A gearbox is closed on top by a flat iron cover, and the joint between them must keep oil in. Design the seal for that joint.

- Cover: 182 x 104 mm, corners R8. Its centre is the datum, with x along the length.
- Eight M6 screws at x = ±28 and ±84, y = ±44.
- The housing's opening runs from x = -72 to 75 and y = -33 to 33, with corners R3. Nothing may hang into it, where moving oil would work it loose.
- Both faces are milled flat. The closed joint should be about 0.5 mm thick.
- Mineral gear oil inside, dust and splashed water outside. The case is vented. It may hang upside down, with 170 mm of oil standing on the joint.
- 5,000 a year.

With milled faces and under 0.02 bar from the oil, a thin flat sheet is enough. I choose vulcanised fibre, which stands mineral oil, 0.6 mm thick so that the screws squeeze it to about 0.5. A steel-rule die cuts outline, opening and holes in one stroke.

The outline follows the cover, 182 x 104 with R8 corners. The opening is 151 x 68 with R4 corners and is centred on the cover, so the gasket is the same either way round. The housing's opening lies 1.5 mm off centre. The gasket still clears it by 0.5 mm at one end, 3.5 at the other and 1 along the sides.

The screw holes are 6.6 mm, which lets the M6 screws drop through. The narrowest strip, between an end hole and the edge, is 3.7 mm, wide enough not to tear as the sheet leaves the die.

CAD program (CadQuery, mm):

```python
"""Cover gasket."""

import cadquery as cq

GASKET = 0.6
SUMP_Y = 33
MOUTH_X = (-78, 69)  # from the output shaft's axis, which lies at x = 6 from the cover's centre; only the length is used
COVER_L = 182
COVER_W = 104
COVER_SCREWS = [((k - 1.5) * 56, s * 44) for k in range(4) for s in (-1, 1)]

opening = (
    cq.Workplane("XY")
    .rect(MOUTH_X[1] - MOUTH_X[0] + 4, 2 * SUMP_Y + 2)
    .extrude(GASKET)
    .edges("|Z")
    .fillet(4)
)

result = (
    cq.Workplane("XY")
    .rect(COVER_L, COVER_W)
    .extrude(GASKET)
    .edges("|Z")
    .fillet(8)
    .cut(opening)
    .faces(">Z")
    .workplane(origin=(0, 0, GASKET))
    .pushPoints(COVER_SCREWS)
    .hole(2 * 3.3)
)
```
